I need the moving pin of a spring buffer that stops a grinder's table; 600 a year.

It works in a steel block. The front wall is 2.5 thick with an 8 mm hole. Behind it lies a chamber 16.5 across and 36.5 long, closed by a flat plug. In the chamber sits a compression spring, 16 outside and 10 inside, 35 long as fitted and solid at 25.5. It pushes with 93 N at rest and 58 N more for each mm.

At rest the pin must stand 6.5 out of the block, and it must not leave it. A hardened finger strikes its end at every overrun. When the pin is flush, the block's own face takes the blow. Should the pin be pushed further, the spring must still not close solid. Some abrasive dust will reach the hole.

The pin has three jobs along one axis: a nose to be struck, a collar for the spring, and a tail that limits the travel. All are round, so it is turned in one piece from C45, and hardened because its end is hit again and again.

- **Nose:** 7.95 in the 8 mm hole and 9 long, which is the 2.5 wall plus 6.5 outside. Its end is chamfered.
- **Collar:** 16.1 across and 1.5 thick. It fills the chamber's length beyond the spring and keeps the pin in. Flush, the spring gives 93 + 58 x 6.5 = 470 N, which shears the collar's root with 470 / (π x 8 x 1.5) = 12 N/mm². Bending counts for more: the spring bears on a circle of 13, 2.5 outside the root, which gives at most 6 x 470 x 2.5 / (π x 8 x 1.5²) = 125 N/mm². C45 yields at about 300 even before it is hardened, so 1.5 is enough.
- **Tail:** 8 across and 28 long, with 1 mm of room all round inside the spring, which the chamber's wall keeps central. It meets the plug after 7 mm, half a millimetre after the block's face has taken over. The spring is then 28 long, 2.5 short of solid.

CAD program (OpenSCAD, mm):

```openscad
// Dog plunger.

$fn = 96;

DOG_L = 47;
PLUNGER_OUT = 6.5;
PLUNGER_TRAVEL = 7;
PLUNGER_D = 8;
SPRING_FITTED = 35;
DOG_PLUG_D = 18;
DOG_PLUG_PITCH = 1.5;
DOG_PLUG_L = 8;
PLUNGER_COLLAR = 1.5;

// Revolves (diameter, z) about Z.
module turned(profile) {
    rotate_extrude()
        polygon([for (p = profile) [p[0] / 2, p[1]]]);
}

DOG_CORE = DOG_PLUG_D - DOG_PLUG_PITCH;
SPRING_ENDS = [DOG_PLUG_L - DOG_L / 2, DOG_PLUG_L + SPRING_FITTED - DOG_L / 2];
PLUNGER_TIP = DOG_L / 2 + PLUNGER_OUT - SPRING_ENDS[1];
PLUNGER_NOSE = [
    [DOG_CORE - 0.4, PLUNGER_COLLAR],
    [PLUNGER_D - 0.05, PLUNGER_COLLAR],
    [PLUNGER_D - 0.05, PLUNGER_TIP - 1],
    [PLUNGER_D - 2, PLUNGER_TIP]
];
PLUNGER_TAIL = [
    [PLUNGER_D - 0.4, PLUNGER_TRAVEL - SPRING_FITTED],
    [PLUNGER_D, PLUNGER_TRAVEL - SPRING_FITTED + 0.2],
    [PLUNGER_D, 0],
    [DOG_CORE - 0.4, 0]
];

module plunger() {
    turned(concat(
        [[0, PLUNGER_TAIL[0][1]]],
        PLUNGER_TAIL,
        PLUNGER_NOSE,
        [[0, PLUNGER_TIP]]
    ));
}

plunger();
```
